Six of these carry a 400 kg tracked machine on its two rubber tracks, so 600 are needed a year; crossing a kerb, a single one may take 2 kN, and it turns at about 40 rpm in mud and water. It runs between fork plates 134 mm apart on a fixed 15 mm axle, 64 mm above the track's inner face, with two sealed ball bearings 15 × 35 × 11 mm whose inner rings are held 60 mm apart by a sleeve of 20 mm outside diameter. The track is 160 mm wide, and two rows of guide horns on its inner face, together 51 mm wide and 22 mm high, must pass through the middle.

The axle height fixes the diameter at 128 mm. The horns split the tread into two rims, each 35 mm wide, with a 56 mm gap that leaves 2.5 mm beside the horns. The waist between them is 48 mm in diameter, so the gap is 40 mm deep and the horns never touch bottom.

Everything is round, so it is turned from continuously cast iron bar, with no pattern needed. At 126 mm wide it clears each fork plate by 4 mm.

Both faces are dished 22 mm. This takes out weight and puts the bearing seats where the 60 mm sleeve wants them. A 13 mm web joins each rim to the hub. The seats are 34.98 mm for a press fit, and each ends at a shoulder round a 25 mm bore that clears the sleeve.

CAD program (build123d, mm):

```python
"""Roller."""

import math
from build123d import *

TIGHT = 0.02
BEARINGS = {6001: (12, 28, 8), 6003: (17, 35, 10), 6004: (20, 42, 12), 6005: (25, 47, 12), 6006: (30, 55, 13), 6202: (15, 35, 11)}
WHEEL_GAP = 56
ROLLER_D = 128
ROLLER_W = 126
ROLLER_DISH = 22


def rounded(points, radii, closed):
    """A wire through the points, each corner rounded by its radius."""
    points, runs = [Vector(*p) for p in points], []
    for k, (p, r) in enumerate(zip(points, radii)):
        if not r or not closed and k in (0, len(points) - 1):
            runs.append((p, None, p))
            continue
        a, b = (points[k - 1] - p).normalized(), (points[(k + 1) % len(points)] - p).normalized()
        half = math.radians(a.get_angle(b)) / 2
        runs.append((p + a * r / math.tan(half), p + (a + b).normalized() * (r / math.sin(half) - r), p + b * r / math.tan(half)))
    edges = []
    for k, (start, middle, end) in enumerate(runs):
        if middle is not None:
            edges.append(Edge.make_three_point_arc(start, middle, end))
        onward = runs[(k + 1) % len(runs)][0]
        if (closed or k < len(runs) - 1) and (onward - end).length > 1e-6:
            edges.append(Edge.make_line(end, onward))
    return Wire(edges)


def outline(*corners, mode=Mode.ADD):
    """Sketch: a polygon of (x, y) or (x, y, radius)."""
    face = Face(rounded([c[:2] for c in corners], [c[2] if len(c) > 2 else 0 for c in corners], True))
    add(face if face.normal_at().Z > 0 else -face, mode=mode)


def turned(*profile, plane=Plane.XY, mode=Mode.ADD):
    """A profile of (diameter, z) or (diameter, z, chamfer), revolved about the plane's z."""
    points = []
    for k, (d, z, *edge) in enumerate(profile):
        here = Vector(d / 2, z)
        beside = [Vector(p[0] / 2, p[1]) for p in (profile[k - 1], profile[(k + 1) % len(profile)])]
        points += [here + (p - here).normalized() * edge[0] for p in beside] if edge else [here]
    with BuildSketch(Plane(plane.origin, plane.x_dir, -plane.y_dir)) as section:
        outline(*[(p.X, p.Y) for p in points])
    revolve(section.sketch, Axis(plane.origin, plane.z_dir), mode=mode)


with BuildPart() as p:
    _, d, w = BEARINGS[6202]
    d, half, waist, floor = d - TIGHT, ROLLER_W / 2, WHEEL_GAP / 2, ROLLER_W / 2 - ROLLER_DISH
    side = [(25, floor - w), (d, floor - w), (d, floor, 0.5), (ROLLER_D - 24, floor), (ROLLER_D - 14, half), (ROLLER_D, half, 1.5), (ROLLER_D, waist), (48, waist)]
    turned(*side, *[(a, -z, *c) for a, z, *c in side[::-1]])

result = p.part
```
